This column slews on a robot's base and carries its shoulder drive. Origin: slewing axis at floor level; x rearward, z up, mm. We need 300 yearly.

- Below: reducer ring 142, face z 258, 12 M5 on 132, 395 N m peak; the base ends at z 252.5.
- Shoulder axis: along y through x −45, z 405. Reducer ring 142, face y −24, 12 M5 on 132, 433 N m peak. The arm swings beyond y −56.5.
- Motor adapter: 82 spigot, shoulder y −17.5, 4 M4 on 100; withdrawn toward +y with an 80.3 cam. Motor cover: y 22, M4 120×58.
- Harness: up the slewing axis, out at (22, −60, 318) toward −y; 50 mm clamp, three M3 on 38. Two M4 earth screws inside, reached through a hatch at (33, 22, 319), M4 74×36.
- Base stop: 22 wide, radius 130 at the rear, z 250–274; contact near ±171°.
- Arm stop: 34 wide, 85–110 from the axis along its lean, y −40 to −24; arm upright, it is centred 4.5 ahead of and 101 above the axis, leaning 18° forward. Contact at −99° and +81°.

Two reducers at right angles, a harness between them and three stop lugs make a shape for a sand casting: A356, heat treated, with walls about 8 mm thick round cores. The seats are then milled from three sides.

The lower disc is 235 mm across, like the base. Above it stands an upright 77.5 mm thick, with a round head for the shoulder reducer. Behind the reducer a 6.5 mm web carries the adapter's spigot. Its 82 mm bore lets the 80.3 mm cam through, so motor, adapter and cam come out on the motor's side. A 30° lead-in eases the adapter's O-ring into it.

Inside, two cast bridges and a peg between them give the harness a place to be tied where it stops twisting. The earth screws share an oblong boss behind the hatch window.

The slewing lug is 20 mm wide and reaches 145 mm from the axis. The two arm lugs present flat faces that meet the stop squarely.

The part in build123d (millimetres):

```python
"""Turret."""

import math
from collections import namedtuple
from functools import cache
from build123d import *

X, Y, Z = Vector(1, 0, 0), Vector(0, 1, 0), Vector(0, 0, 1)
J2_HEIGHT = 405
J2_AHEAD = 45
RANGE = {"J1": (-170, 170), "J2": (-98, 80), "J3": (-80, 95), "J4": (-180, 180), "J5": (-120, 120), "J6": (-360, 360)}
DRAFT = 1.1  # on cast and moulded faces along the pull
LEAD_IN, SEAM = 0.5, 1
EDGE_BREAK, CAST_ROUND = 0.4, 1  # on the cut and on the cast edges that a hand meets
PITCH = {3: 0.5, 4: 0.7, 5: 0.8, 6: 1, 8: 1.25}
EARTH_APART = 12  # between the screws of the earth lead that arrives and the one that goes on
COVER_WALL = 2.5
INDEX_WIDTH, INDEX_DEPTH, INDEX_LENGTH = 2, 1.2, 8
Motor = namedtuple("Motor", "frame length flange pilot pilot_h pcd screw screws shaft shaft_l key key_l end_screw seal adapter block torque")
MOTOR_80 = Motor(80, 138, 10, 70, 3, 90, 6, 4, 19, 35, 6, 18, 6, (30, 7), 13, (34, 13, -100, -120), 2.39)
Gear = namedtuple("Gear", "size ratio outer ring length inner cup screw outer_pcd outer_n inner_pcd inner_n rated peak")
GEAR = {"J1": Gear(32, 80, 142, 30, 48, 115, 82, 5, 132, 12, 100, 16, 153, 395),
        "J2": Gear(32, 100, 142, 24, 42, 115, 82, 5, 132, 12, 100, 16, 178, 433),
        "J3": Gear(25, 80, 110, 19, 34, 90, 64, 4, 102, 12, 77, 16, 82, 178),
        "J4": Gear(20, 50, 90, 23, 38, 75, 52, 3, 84, 12, 62, 16, 33, 73),
        "J5": Gear(17, 50, 80, 15, 26, 64, 44, 3, 74, 12, 54, 16, 21, 44),
        "J6": Gear(14, 50, 70, 14, 23.5, 54, 36, 3, 64, 8, 44, 8, 7, 23)}
Adapter = namedtuple("Adapter", "flange pcd room")
ADAPTER = {"J2": Adapter(108, 100, 118), "J3": Adapter(85, 78, 91)}
ADAPTER_WEB, ADAPTER_SCREW_ANGLE = 6.5, 25
O_LEAD_IN = (1.2, 30)
STOP_PAST = 1
STOP_HEAD = (26, 16)
STOP_PAD = 4
BARREL_R = 117.5
BASE_TOP = 252.5
DECK_SEAT = 210
DISC_Z, HEAD_R, TURRET_Y = (BASE_TOP + SEAM, 280.5), 81, (-55.5, 22)
TURRET_FRONT, TURRET_HEEL, TURRET_WALL = [(-111, 273), (-98, 320)], (103, 316), 8
FLARE, FLARE_FRONT, TURRET_BLEND, LUG_BLEND = [(TURRET_Y[0], 324), (-75, 276)], -87, 4, 3
J1_LUG, J1_LUG_NOSE, J2_LUG, J2_LUG_ANGLE = (145, 10, 270), 9.5, (98, 10, -24), 117
J2_LUG_SLOPE = (85, -40)  # its near flank leans in from this radius to this y
J2_REAR_LUG = (98, 22)  # reach and thickness
TURRET_FLOOR, TURRET_HOLE, BRIDGE_X, BRIDGE_Z, BRIDGE = 275, 64, 12, (277, 297), 8
DISC_POCKET = (80, 108, 271)
HATCH_AT = (33, 319)
HATCH_SCREWS = (74, 36)
HATCH_WINDOW = (60, 38)
TURRET_CLAMP = (22, -60, 318)
TURRET_EARTH, EARTH_BOSS = (50, -30, 322), (14, 3)  # the boss's top; its width at the wall, and its draft
J2_BUMP = (48, 69, 130)
J2_EARS = (120, 58)
HUB_R = 80
CLAMP_D = 50
CLAMP_H = 16
CLAMP_PCD = 38
CLAMP_HOLE = 27


def shifted(plane, x=0, y=0, z=0):
    return Plane(plane.origin + Vector(x, y, z), plane.x_dir, plane.z_dir)


J1_SEAT = Plane((0, 0, DECK_SEAT + GEAR["J1"].length), X, -Z)
J2_ARM_SEAT = Plane((0, -24, 0), X, -Y)
J2_SEAT = shifted(J2_ARM_SEAT, x=-J2_AHEAD, z=J2_HEIGHT)
J3_SEAT = Plane((0, -28, 0), X, -Y)
TURRET_UNDER, TURRET_NEAR = Plane((0, 0, DISC_Z[0]), X, -Z), Plane((0, TURRET_Y[0], 0), X, -Y)
HATCH_FACE = Plane((HATCH_AT[0], TURRET_Y[1], HATCH_AT[1]), -X, Y)
J2_COVER_FACE = Plane((-J2_AHEAD, TURRET_Y[1], J2_HEIGHT), -X, Y)
J2_WEB_BACK, J3_WEB_BACK = (Plane(seat.offset(-ADAPTER_WEB).origin, X, Y) for seat in (J2_SEAT, J3_SEAT))
TURRET_CLAMP_FACE = Plane(TURRET_CLAMP, X, -Y)
TURRET_EARTH_FACE = Plane(TURRET_EARTH, Z, Y)
J2_STOP_ANGLE, J2_STOP_WIDTH = J2_LUG_ANGLE + RANGE["J2"][0] - STOP_PAST, STOP_HEAD[0] + 2 * STOP_PAD
Holes = namedtuple("Holes", "points out d depth kind sink")
Bore = namedtuple("Bore", "at out d depth")


def polar(r, angle):
    return r * math.cos(math.radians(angle)), r * math.sin(math.radians(angle))


def ring(pcd, count, first=0):
    return [polar(pcd / 2, first + 360 * k / count) for k in range(count)]


def pair(apart):
    return [(-apart / 2, 0), (apart / 2, 0)]


def corners(width, height, y=0):
    return [(i * width / 2, y + j * height / 2) for i in (-1, 1) for j in (-1, 1)]


def holes(plane, z, spots, d, depth, kind="through", sink=None, way=1):
    return Holes([plane.from_local_coords((x, y, z)) for x, y in spots], plane.z_dir * way, d, depth, kind, sink)


def bore(plane, d, mouth, floor):
    return Bore(plane.offset(mouth).origin, plane.z_dir * math.copysign(1, mouth - floor), d, abs(mouth - floor))


def level(plane, **coordinate):
    """How far along the plane's z the given x, y or z lies."""
    (axis, value), = coordinate.items()
    return (value - getattr(plane.origin, axis.upper())) * getattr(plane.z_dir, axis.upper())


def outer_ring(g):
    return ring(g.outer_pcd, g.outer_n, 180 / g.outer_n)


def adapter_ring(joint):
    return [spot for side in (-1, 1) for spot in ring(ADAPTER[joint].pcd, 2, side * ADAPTER_SCREW_ANGLE)]


G1, G2, G3, G4, G5, G6 = GEAR.values()
CLAMP_SPOTS = [polar(CLAMP_PCD / 2, a) for a in (-135, -90, -45)]
TURRET_HOLES = {
    "J1": holes(J1_SEAT, 0, outer_ring(G1), 5, 11.5, "tap"),
    "J2": holes(J2_SEAT, 0, outer_ring(G2), 5, 12.5, "tap"),
    "adapter": holes(J2_SEAT, 0, adapter_ring("J2"), 4, ADAPTER_WEB, "tap through"),
    "earth": holes(TURRET_EARTH_FACE, 0, pair(EARTH_APART), 4, 9, "tap"),
    "clamp": holes(TURRET_CLAMP_FACE, 0, CLAMP_SPOTS, 3, 7.5, "tap"),
    "cover": holes(J2_COVER_FACE, 0, corners(*J2_EARS), 4, 9.5, "tap"),
    "hatch": holes(HATCH_FACE, 0, corners(*HATCH_SCREWS), 4, TURRET_WALL, "tap through")}
TURRET_BORES = {
    "J1": bore(J1_SEAT, G1.outer, level(J1_SEAT, z=DISC_Z[0]), 0),
    "J2": bore(J2_SEAT, G2.outer, level(J2_SEAT, y=TURRET_Y[0]), 0),
    "adapter": bore(J2_SEAT, G2.cup, 0, -MOTOR_80.adapter),
    "conduit": bore(TURRET_CLAMP_FACE, CLAMP_HOLE, 0, -14)}


def rod(plane, d, z0, z1, mode=Mode.ADD, at=((0, 0),)):
    with Locations(*[plane.location * Pos(x, y, (z0 + z1) / 2) for x, y in at]):
        Cylinder(d / 2, abs(z1 - z0), mode=mode)


def prism(plane, outline, z0, z1, mode=Mode.ADD, taper=0):
    extrude(plane.offset(z0) * outline, amount=abs(z1 - z0), dir=plane.z_dir * math.copysign(1, z1 - z0), taper=taper, mode=mode)


def drafted(plane, outline, z0, z1, mode=Mode.ADD, draft=DRAFT):
    """A prism that narrows from z0 toward z1."""
    face = (plane.offset(z0) * outline).face()
    way = plane.z_dir * math.copysign(1, z1 - z0)
    extrude(face if face.normal_at().dot(way) > 0 else -face, amount=abs(z1 - z0), taper=draft, mode=mode)


def turned(profile, plane=Plane.XY, mode=Mode.ADD):
    """Revolves (radius, z) points about the plane's z."""
    with BuildSketch(Plane(plane.origin, plane.x_dir, -plane.y_dir)) as section:
        Polygon(*profile, align=None)
    revolve(section.sketch, Axis(plane.origin, plane.z_dir), mode=mode)


def oblong(width, height, r=0, at=(0, 0)):
    with BuildSketch() as outline:
        with Locations(at):
            RectangleRounded(width, height, r) if r else Rectangle(width, height)
    return outline.sketch


def span(x0, x1, y0, y1, r=0):
    return oblong(x1 - x0, y1 - y0, r, ((x0 + x1) / 2, (y0 + y1) / 2))


def polygon(points, r=0):
    if sum(a[0] * b[1] - a[1] * b[0] for a, b in zip(points, [*points[1:], points[0]])) < 0:
        points = points[::-1]
    with BuildSketch() as outline:
        Polygon(*points, align=None)
        if r:
            fillet(outline.vertices(), r)
    return outline.sketch


def tangent_angle(r, point, side):
    """Where a line from the point touches a circle about the origin."""
    return math.degrees(math.atan2(point[1], point[0]) + side * math.acos(r / math.hypot(*point)))


def pilot_of(h):
    """Diameter and full-size depth of the drilled hole under a thread or a reamed hole."""
    if h.kind == "ream":
        return h.d - 0.2, h.depth + 1
    return h.d - PITCH[h.d], h.depth + 3 * PITCH[h.d]


def drill(table):
    for h in table.values():
        r = h.d / 2
        profile = [(0, 0), (h.sink[0] / 2, 0), (h.sink[0] / 2, -h.sink[1]), (r, -h.sink[1])] if h.sink else [(0, 0), (r, 0)]
        if h.kind in ("tap", "ream"):
            d, deep = pilot_of(h)
            profile += [(r, -h.depth), (d / 2, -h.depth), (d / 2, -deep), (0, -deep - 0.3 * d)]
        else:
            profile += [(r, -h.depth - 0.5), (0, -h.depth - 0.5)]
        with BuildPart() as hole:
            turned(profile)
        with Locations(*[Plane(p, z_dir=h.out) for p in h.points]):
            add(hole.part, mode=Mode.SUBTRACT)


def bore_out(table):
    for b in table.values():
        r = b.d / 2
        turned([(0, 0), (r + LEAD_IN, 0), (r, -LEAD_IN), (r, -b.depth), (0, -b.depth)], Plane(b.at, z_dir=b.out), Mode.SUBTRACT)


def o_ring_lead_in(plane, d):
    """Eases an O-ring into the bore whose mouth lies in the plane."""
    length, angle = O_LEAD_IN
    turned([(0, 0), (d / 2 + length * math.tan(math.radians(angle)), 0), (d / 2, -length), (0, -length)], plane, Mode.SUBTRACT)


def faces_in(part, plane):
    return part.faces().filter_by(GeomType.PLANE).filter_by(lambda f: f.normal_at().dot(plane.z_dir) > 0.9999 and abs(plane.to_local_coords(f.center()).Z) < 0.01)


def border(shapes):
    """The edges that the faces or wires do not share."""
    edges = [edge for shape in shapes for edge in shape.edges()]
    return ShapeList(edge for edge in edges if edges.count(edge) == 1)


def outline_in(part, plane):
    return border(face.outer_wire() for face in faces_in(part, plane))


def arris(section, plan, *kept):
    """What a cast round takes off the upper edge of a slab with this section across y, outside the areas that are kept."""
    size = 2 * plan.bounding_box().diagonal
    with BuildPart() as slab:
        prism(Plane.YZ, section, -size, size)
        prism(Plane.XY, plan, 0, size, Mode.INTERSECT)
        split(bisect_by=Plane.ZX)
        top = slab.faces().sort_by(Axis.Z)[-1]
        add(slab.part.fillet(CAST_ROUND, top.edges().filter_by(lambda e: e.center().Y > 1)), mode=Mode.SUBTRACT)
        mirror(about=Plane.ZX)
        for area in kept:
            prism(Plane.XY, area, 0, size, Mode.SUBTRACT)
    return slab.part


def index_mark(plane, r, angle, z0, z1):
    """The groove by which an axis is set to zero."""
    rod(plane, INDEX_WIDTH, z0, z1, Mode.SUBTRACT, [polar(r + INDEX_WIDTH / 2 - INDEX_DEPTH, angle)])


def rise(length):
    """What the draft makes of a length along the pull."""
    return length * math.tan(math.radians(DRAFT))


def roof(half, z0, z1):
    """A section across y whose top, z1 high at its edges, rises with the draft toward the parting at y = 0."""
    return polygon([(-half, z0), (half, z0), (half, z1), (0, z1 + rise(half)), (-half, z1)])


def turret_outline():
    centre = Vector(-J2_AHEAD, J2_HEIGHT)
    heel = Vector(TURRET_HEEL)
    nape = centre + polar(HEAD_R, tangent_angle(HEAD_R, tuple(heel - centre)[:2], 1))
    chin = centre + polar(HEAD_R, 218)
    tail = nape + (heel - nape) * ((TURRET_FRONT[0][1] - nape.Y) / (heel.Y - nape.Y))
    with BuildSketch() as outline:
        with BuildLine():
            Polyline(TURRET_FRONT[0], tail, nape)
            ThreePointArc(nape, centre + (-HEAD_R, 0), chin)
            ThreePointArc(chin, TURRET_FRONT[1], TURRET_FRONT[0])
        make_face()
    return outline.sketch


def lug_outline(r, reach, half, nose=LUG_BLEND):
    """A lug along x that blends into a round flank."""
    with BuildSketch() as outline:
        add(span(0, reach, -half, half, nose))
        Circle(r)
        fillet(outline.vertices().filter_by(lambda v: r / 2 < v.X < r and abs(v.Y) > 1), LUG_BLEND)
        add(span(r - TURRET_WALL, reach, -half - 2 * LUG_BLEND, half + 2 * LUG_BLEND), mode=Mode.INTERSECT)
    return outline.sketch


def j2_lug_outline(reach=J2_LUG[0], more=0):
    return Pos(-J2_AHEAD, J2_HEIGHT) * Rot(0, 0, 90 + J2_LUG_ANGLE) * lug_outline(HEAD_R - 1, reach, J2_LUG[1] + more)


def j2_rear_lug_outline():
    """Square to the stop block's rear pad."""
    (reach, thick), face = J2_REAR_LUG, -J2_LUG[1] - J2_STOP_WIDTH
    return Pos(-J2_AHEAD, J2_HEIGHT) * Rot(0, 0, 90 + J2_STOP_ANGLE - RANGE["J2"][1] - STOP_PAST) * span(HEAD_R - 8, reach, face - thick, face, 3)


@cache
def turret_body():
    near, far = TURRET_Y
    with BuildPart() as body:
        drafted(Plane.XZ, turret_outline(), 0, -far)
        fillet(body.faces().sort_by(Axis.Y)[-1].edges(), 3)
        drafted(Plane.XZ, turret_outline(), 0, -FLARE[1][0])
        prism(Plane.YZ, polygon([(near, 2 * J2_HEIGHT), *FLARE, (-BARREL_R, FLARE[1][1]), (-BARREL_R, 2 * J2_HEIGHT)]), -2 * BARREL_R, 2 * BARREL_R, Mode.SUBTRACT)
        prism(Plane.YZ, roof(BARREL_R + 1, *DISC_Z), -BARREL_R - 1, BARREL_R + 1)
        turned([(BARREL_R, 0), (2 * BARREL_R, 0), (2 * BARREL_R, FLARE[0][1]), (BARREL_R, FLARE[0][1])], mode=Mode.SUBTRACT)
        root = body.edges().filter_by(lambda e: DISC_Z[1] < e.bounding_box().min.Z and e.bounding_box().max.Z < DISC_Z[1] + 3)
        fillet(root.filter_by(lambda e: math.hypot(e.center().X, e.center().Y) < BARREL_R - 1), TURRET_BLEND)
        with BuildPart(mode=Mode.SUBTRACT):
            prism(Plane.XY, polygon([(-2 * BARREL_R, near), (FLARE_FRONT, near), (FLARE_FRONT + 2 * rise(BARREL_R), -BARREL_R), (-2 * BARREL_R, -BARREL_R)], TURRET_BLEND), DISC_Z[1], FLARE[0][1])
            prism(Plane.YZ, roof(BARREL_R + 1, *DISC_Z), -2 * BARREL_R, 0, Mode.SUBTRACT)
        with BuildSketch(mode=Mode.PRIVATE) as disc:
            Circle(BARREL_R)
        heel, toe = span(0, 2 * BARREL_R, FLARE[1][0] - 1, far + TURRET_BLEND), span(-2 * BARREL_R, 0, near, 0)
        add(arris(roof(BARREL_R + 1, *DISC_Z), disc.sketch, heel, toe), mode=Mode.SUBTRACT)
        with BuildPart():
            for side in (-1, 1):
                drafted(Plane.XZ, span(-J1_LUG[0] - 1, TURRET_WALL - BARREL_R, DISC_Z[0] - 2, J1_LUG[2]), 0, side * 2 * J1_LUG[1])
            with BuildSketch(Plane.XZ) as cove:
                add(span(BARREL_R - 1, BARREL_R + LUG_BLEND - 1, J1_LUG[2] - 1, J1_LUG[2] + LUG_BLEND))
                with Locations((BARREL_R + LUG_BLEND - 0.2, J1_LUG[2] + LUG_BLEND - 0.2)):
                    Circle(LUG_BLEND, mode=Mode.SUBTRACT)
            revolve(cove.sketch, Axis.Z)
            prism(Plane.XY, Rot(0, 0, 180) * lug_outline(BARREL_R - 0.2, J1_LUG[0], J1_LUG[1], J1_LUG_NOSE), 0, DISC_Z[1], Mode.INTERSECT)
        with BuildPart():
            drafted(Plane.XZ, j2_lug_outline(), -J2_LUG[2], -near)
            (start, tip), end = J2_LUG_SLOPE, J2_LUG[0] + 1
            turned([(start - 1, 1 - near), (end, -tip), (end, 1 - near)], shifted(Plane.XZ, x=-J2_AHEAD, z=J2_HEIGHT), Mode.SUBTRACT)
        drafted(Plane.XZ, j2_rear_lug_outline(), 0, -near)
        turned([(0, 0), (CLAMP_D / 2 + 0.5, 0), (CLAMP_D / 2 + 2, -TURRET_WALL), (0, -TURRET_WALL)], TURRET_CLAMP_FACE)
    return body.part


@cache
def turret_room(stock=0):
    (near, far), outline = TURRET_Y, turret_outline()
    with BuildPart() as room:
        with BuildSketch(Plane.XZ.offset(TURRET_WALL - far)) as section:
            offset(outline, -TURRET_WALL - 1)
            add(span(-BARREL_R, BARREL_R - 22, TURRET_FLOOR, J2_HEIGHT - 30), mode=Mode.INTERSECT)
            with Locations((-J2_AHEAD, J2_HEIGHT)):
                Circle(G2.outer / 2 + TURRET_WALL, mode=Mode.SUBTRACT)
            fillet(section.vertices(), 4)
        extrude(amount=far - near - 2 * TURRET_WALL)
        rod(Plane.XY, TURRET_HOLE, DISC_Z[0] - 8, TURRET_FLOOR - 1)
        prism(Plane.XY, span(-20, 20, -20, far - TURRET_WALL, 12), DISC_Z[0], BRIDGE_Z[1])
        for z in BRIDGE_Z:
            prism(Plane.XZ, oblong(BRIDGE, BRIDGE, 3, (BRIDGE_X, z)), -far, -near, Mode.SUBTRACT)
        rod(Plane.XY, BRIDGE - 1, *BRIDGE_Z, Mode.SUBTRACT, [(BRIDGE_X, -3)])  # the harness is tied to this peg, between the two bridges
        with BuildSketch(mode=Mode.PRIVATE) as earth_boss:
            SlotCenterToCenter(EARTH_APART, EARTH_BOSS[0])
        drafted(TURRET_EARTH_FACE, earth_boss.sketch, level(TURRET_EARTH_FACE, y=near + TURRET_WALL), stock, Mode.SUBTRACT, EARTH_BOSS[1])
        rod(J2_SEAT, ADAPTER["J2"].room, -ADAPTER_WEB - stock, level(J2_SEAT, y=far + 6))
        prism(Plane.XY, span(-J2_AHEAD - 10, -J2_AHEAD + 10, -7, far - TURRET_WALL, 4), J2_HEIGHT - HEAD_R - 5, J2_HEIGHT)
        prism(J2_COVER_FACE, span(-16, 16, COVER_WALL + 1 - J2_BUMP[1], 0, 4), -2 * TURRET_WALL, 6)
        prism(HATCH_FACE, oblong(*HATCH_WINDOW, 6), -TURRET_WALL - 1, 6)
    return room.part


@cache
def disc_pockets():
    inner, outer, top = DISC_POCKET
    with BuildPart() as pockets:
        with BuildSketch(Plane.XY.offset(top)) as plan:
            Circle(outer)
            Circle(inner, mode=Mode.SUBTRACT)
            with PolarLocations(outer, 8):
                Rectangle(outer, TURRET_WALL, mode=Mode.SUBTRACT)
            fillet(plan.vertices(), 4)
        extrude(amount=DISC_Z[0] - top - 8)
    return pockets.part


@cache
def turret_faced():
    with BuildPart() as turret:
        add(turret_body())
        split(bisect_by=TURRET_UNDER, keep=Keep.BOTTOM)
    return turret.part


with BuildPart() as turret:
    add(turret_faced())
    chamfer(outline_in(turret, TURRET_UNDER), EDGE_BREAK)
    chamfer(outline_in(turret, TURRET_NEAR).filter_by(lambda e: e.bounding_box().max.Z > TURRET_CLAMP[2] + CLAMP_D / 2 + 2), EDGE_BREAK)
    add([turret_room(), disc_pockets()], mode=Mode.SUBTRACT)
    rod(TURRET_CLAMP_FACE, CLAMP_D + 2, 0, CLAMP_H, Mode.SUBTRACT)
    bore_out(TURRET_BORES)
    o_ring_lead_in(J2_WEB_BACK, G2.cup)
    drill(TURRET_HOLES)
    index_mark(Plane.XY, BARREL_R, -90, DISC_Z[0], DISC_Z[0] + INDEX_LENGTH)
    index_mark(J2_SEAT.offset(level(J2_SEAT, y=TURRET_Y[0])), HUB_R, 180, -INDEX_LENGTH, 0)

result = turret.part
```
